A drone's tilting camera and its servo hang from the nose in a two-part bracket, and this is the upper part; 100,000 a year. With the origin on the tilt axis at the camera's middle (x left, y aft, z up, mm), the nose's underside is at z 13.5, with screws coming down at (±12.4, 17.4) and 1.8 holes at (±5, 15), and the lower part meets this one at z 0 with screws coming up at (±18.3, 0) and (-10.3, 13). The head, 20 wide and 15 high, turns 90° on a 5 journal at its left and a 6 one at its right; the servo fills x -6 to 7.8, y 9.4 to 17.6 and z -4.1 to 12.1, and drives a 16 gear on the tilt axis at x 12.2 to 14.7 from a 13 pinion at y 13.5, with 3.3 N between the teeth. Leads leave aft at x -10, and another shell stands at y 22.6. All five screws are 1.7 tapping screws and reach 4.8 into this part.

Head and servo have to go in as one, already in mesh, so the split runs through both axes. Each journal then lies in two half bearings, 5.2 and 6.2 mm across, and no part has to be threaded through a hole.

The loads are a few newtons, so black ABS with 1 mm walls is enough. It is injection moulded, and gated at the rear wall, where the scar is hidden.

Two cheeks stand 0.3 mm off the head's sides. Both are hollow, and the left one houses the gear with 0.5 mm round its teeth. The rear corners are rounded by only 2 mm outside and 1 mm inside, which leaves the pinion's outer edge 0.46 mm. With 3 and 2 mm it would clear the corner by 0.08 mm, and the ribs let the servo back by 0.1 mm or more, so the teeth could scrape. The pinion turns in the lower part too, so that part's designer is asked to bring its rear corners down from 3 and 2 mm to the same radii. Short round bulges outside the cheeks take the two screws on the tilt axis, close to the bearings that they clamp.

Behind the head, a box rises to the nose. Ribs hold the servo at its ends, back and top, so it needs no screws of its own. Two 1.6 mm pegs place the bracket on the nose before its screws go in. Half of the leads' opening is cut in the rear wall.

CAD program (build123d, mm):

```python
"""Upper bracket."""

import math
from functools import cache
from build123d import *

WALL, THIN, DRAFT = 1.2, 1.0, 0.6  # hull walls, all other walls, least draft
LEAD_IN = 0.3
PLAY = 0.2  # on diameter, in moulded running fits
PILOT_D = 1.35
PILOT_DEPTH = 5.5
BOSS_D = 3.6
SHELF = 36.5
AIR_SLOT = (8, 12, 20.5)  # the shell behind has an opening on each side, so far out (from, to); the leads enter the right one. The third figure isn't used here
TILT_Z = 23
HEAD_W = 20
PEG_D = 1.6
TRUNNION_D = 6
HUB_D = 5
CHEEK_R, CHEEK_X, CAN_R, CAN_X, BOX_Y = 9.5, (HEAD_W / 2 + 0.3, 16.5), 8, 21.4, (8.2, 21.5)
BRACKET_SCREWS, BRACKET_MOUNT, BRACKET_PEG = [(18.3, 0), (-18.3, 0), (-10.3, 13)], (12.4, 17.4), (5, 15)
MODULE = 0.5
GEAR_TEETH = 30
PINION_TEETH = 24
SERVO_Y = MODULE * (GEAR_TEETH + PINION_TEETH) / 2
SERVO_X = (-6, 7.8)
SERVO_W = 8.2
SERVO_H = 16.2


def both(corners):
    """The left half's corners, and the right half's."""
    return [*corners, *[(-x, *rest) for x, *rest in reversed(corners)]]


def plan(corners, inset=0):
    """A face within corners (x, y, radius), drawn in all round by inset."""
    if inset:
        points = [Vector(x, y) for x, y, _ in corners]
        inward = [Vector(0, 0, 1).cross((b - a).normalized()) for a, b in zip(points, points[1:] + points[:1])]
        moved = [p + (m + n) * (inset / (1 + m.dot(n))) for p, m, n in zip(points, inward[-1:] + inward, inward)]
        corners = [(p.X, p.Y, r and max(r - inset * math.copysign(1, m.cross(n).Z), 0.3)) for p, m, n, (_, _, r) in zip(moved, inward[-1:] + inward, inward, corners)]
    with BuildSketch() as sketch:
        Polygon(*[c[:2] for c in corners], align=None)
        for x, y, radius in corners:
            if radius:
                fillet(sketch.vertices().sort_by_distance((x, y, 0))[0], radius)
    return sketch.sketch


def oblong(x0, x1, y0, y1, radius=0):
    return plan([(x0, y0, radius), (x1, y0, radius), (x1, y1, radius), (x0, y1, radius)])


def drafted(face, wide, narrow, draft=DRAFT):
    """A solid that has the face's size at height wide, and draws in toward height narrow."""
    with BuildPart() as solid:
        extrude(face, amount=abs(narrow - wide), taper=draft)
    return solid.part.moved(Location((0, 0, wide))) if narrow > wide else solid.part.mirror(Plane.XY.offset(wide / 2))


def rib(x0, x1, y0, y1, root, tip):
    return drafted(oblong(*sorted((x0, x1)), y0, y1), root, tip)


def slab(x0, x1, y0, y1, z0, z1):
    return Solid.make_box(x1 - x0, y1 - y0, z1 - z0, Plane((x0, y0, z0)))


def rod(d, z0, z1, at=(0, 0), d1=None):
    """An upright cylinder, or a cone that ends in d1."""
    base = Plane((*at, z0), z_dir=(0, 0, z1 - z0))
    return Solid.make_cone(d / 2, d1 / 2, abs(z1 - z0), base) if d1 else Solid.make_cylinder(d / 2, abs(z1 - z0), base)


def peg(d, root, tip, at=(0, 0), draft=DRAFT):
    """A drafted pin that is d across at its tip."""
    return rod(d + 2 * abs(tip - root) * math.tan(math.radians(draft)), root, tip, at, d)


def axle(d, x0, x1, y=0, z=0):
    return Solid.make_cylinder(d / 2, x1 - x0, Plane((x0, y, z), z_dir=(1, 0, 0)))


def across(face, x0, x1):
    """A side view (y, z) drawn out along x."""
    return Solid.extrude((Plane.YZ.offset(x0) * face).face(), (x1 - x0, 0, 0))


def pilot(mouth, way, at=(0, 0), d=PILOT_D, depth=PILOT_DEPTH, lead=LEAD_IN):
    """The drafted hole for a thread-forming screw, d across half way down, with its lead-in; way is +1 upward."""
    bottom = d - depth * math.tan(math.radians(DRAFT))
    return [peg(bottom, mouth, mouth + way * depth, at), rod(d + 2 * lead, mouth, mouth + way * lead, at, bottom)]


def bracket_body(height, wall=0):
    """One half as a solid that stands on z = 0, or the room in it."""
    (inner, outer), (front, back), radius = CHEEK_X, BOX_Y, CHEEK_R - wall
    with BuildSketch() as side:
        add(plan([(0, 0, 0), (back + 1, 0, 0), (back + 1, height - wall, 0), *([(front - 0.6 + wall / 2, height - wall, 0), (3 + wall / 2, radius, 0)] if height > CHEEK_R else []), (0, radius, 0)]))
        Circle(radius)
    with BuildSketch() as can:
        with BuildLine():
            Polyline((outer - 2, 0), (CAN_X - wall, 0), (CAN_X - wall - 0.3, CAN_R - wall - 1), (CAN_X - wall - 1.1, CAN_R - wall - 0.2), (outer - 2, CAN_R - wall), close=True)
        make_face()
    with BuildPart() as solid:
        add(drafted(plan(both([(inner, front, 1), (inner, -CHEEK_R - 2, 0), (outer, -CHEEK_R - 2, 0), (outer, back, 2)]), wall), 0, height + 0.5))  # rounder rear corners would catch the pinion
        add(across(side.sketch, -outer - 1, outer + 1), mode=Mode.INTERSECT)
        revolve([can.face(), can.face().mirror(Plane.YZ)], Axis.X)
        split(bisect_by=Plane.XY, keep=Keep.TOP)
    return solid.part


def bracket_ways():
    """The two trunnion bearings, and the way out for the leads."""
    x = -(AIR_SLOT[0] + AIR_SLOT[1]) / 2
    return [axle(HUB_D + PLAY, CHEEK_X[0] - 1, CHEEK_X[0] + 1.5), axle(TRUNNION_D + PLAY, -CHEEK_X[0] - 1.5, -CHEEK_X[0] + 1), slab(x - 2, x + 2, BOX_Y[1] - 1.5, BOX_Y[1] + 1, -1.6, 1.6)]


def servo_ribs(root, tip):
    """Behind the servo and at both its ends."""
    ribs = [rib(x - 0.55, x + 0.55, SERVO_Y + SERVO_W / 2 + 0.1, BOX_Y[1], root, tip) for x in (-3, 5)]
    return ribs + [rib(x, x + 1.1, BOX_Y[0], SERVO_Y - 1, root, tip) for x in (SERVO_X[0] - 1.2, SERVO_X[1] + 0.1)]


@cache
def make_upper_bracket():
    height = SHELF - TILT_Z
    with BuildPart() as room:
        add(bracket_body(height, THIN))
        add([peg(BOSS_D, height, 0, at) for at in BRACKET_SCREWS], mode=Mode.SUBTRACT)
        add([rib(x, math.copysign(CAN_X, x), -1.7, 1.7, height, 0) for x, _ in BRACKET_SCREWS[:2]], mode=Mode.SUBTRACT)
        add([peg(BOSS_D, height, height - 6.5, at) for at in both([BRACKET_MOUNT])], mode=Mode.SUBTRACT)
        add(servo_ribs(height, 5), mode=Mode.SUBTRACT)
        add([slab(x - 0.5, x + 0.5, BOX_Y[0], BOX_Y[1], SERVO_H - SERVO_W / 2, height) for x in (-3, 5)], mode=Mode.SUBTRACT)
    with BuildPart() as bracket:
        add(bracket_body(height))
        add([room.part, *bracket_ways()], mode=Mode.SUBTRACT)
        add([rod(PEG_D, height, height + WALL, at) for at in both([BRACKET_PEG])])
        for at in BRACKET_SCREWS:
            add(pilot(0, 1, at), mode=Mode.SUBTRACT)
        for at in both([BRACKET_MOUNT]):
            add(pilot(height, -1, at), mode=Mode.SUBTRACT)
    return bracket.part


result = make_upper_bracket()
```
